- Closes the filler of a spray-liquid tank on a drone. It is opened by hand at every refill, often with wet gloves.
- Datum: the neck's top rim.
- Neck: 52 mm outside thread with 3 mm pitch, running 16 mm down from the rim.
- Seal: flat rubber ring, 52.6 mm outside, 40 mm inside and 2 mm thick, to be pressed to 1.7 mm on the rim. It should stay with this part.
- Breather: a rubber valve that snaps into a 6 mm hole through 4 mm of material, and lets air in as the tank empties.
- Must not leak when the drone tilts. Farm chemicals and sun.
- 200 a year.

200 a year doesn't justify a threading mould, so I turn the cap from UV-stabilised HDPE bar, as plain HDPE turns brittle in the sun. HDPE resists the chemicals and doesn't seize on a wet thread.

The hollow and the thread are cut first, from the open end, and the top follows in a second chucking. The outside is 60 mm across and 22 mm high, large enough for a gloved hand, but a wet glove slips on smooth HDPE. So twelve grooves are milled along its side, 6 mm wide and 1.5 mm deep, which leave 2 mm of wall round the relief. The top is 4 mm thick, as the breather needs, with its 6 mm hole in the centre.

The thread runs 12 mm up from the mouth, and nearly all of it engages the neck. Above it a 6 mm deep relief, 53 mm across, gives the threading tool room to run out. The relief also holds the 52.6 mm seal, which is wider than the thread's crests and so stays in the cap when it comes off.

The part in FreeCAD (millimetres):

```python
"""Filler cap. z = 0 is its open end, which lies 16.3 mm below the neck's rim when the cap is closed; z points up."""

import FreeCAD as App
import Part
from FreeCAD import Vector

FILLER_THREAD = 52
LID_D = 60
LID_H = 22
LID_T = 4
LID_RELIEF = 6
LID_VENT = 6
GROOVES = 12  # along the side, for wet gloves
GROOVE_W = 6
GROOVE_DEPTH = 1.5


def turned(points):
    """A solid of revolution from (diameter, place along the axis) corners."""
    corners = [Vector(d / 2, 0, z) for d, z in points]
    profile = Part.Face(Part.makePolygon(corners + corners[:1]))
    return profile.revolve(Vector(0, 0, 0), Vector(0, 0, 1), 360)


room = LID_H - LID_T

cap = turned([(FILLER_THREAD, 0), (LID_D - 2, 0), (LID_D, 1), (LID_D, LID_H - 2), (LID_D - 4, LID_H), (LID_VENT, LID_H), (LID_VENT, room), (FILLER_THREAD + 1, room),
              (FILLER_THREAD + 1, room - LID_RELIEF), (FILLER_THREAD, room - LID_RELIEF)])
groove = Part.makeBox(GROOVE_W, GROOVE_W, 3 * LID_H, Vector(LID_D / 2 - GROOVE_DEPTH, -GROOVE_W / 2, -3 * LID_H / 2))
cap = cap.cut([groove.rotated(Vector(0, 0, 0), Vector(0, 0, 1), i * 360 / GROOVES) for i in range(GROOVES)])

result = cap.removeSplitter()
Part.show(result)
```
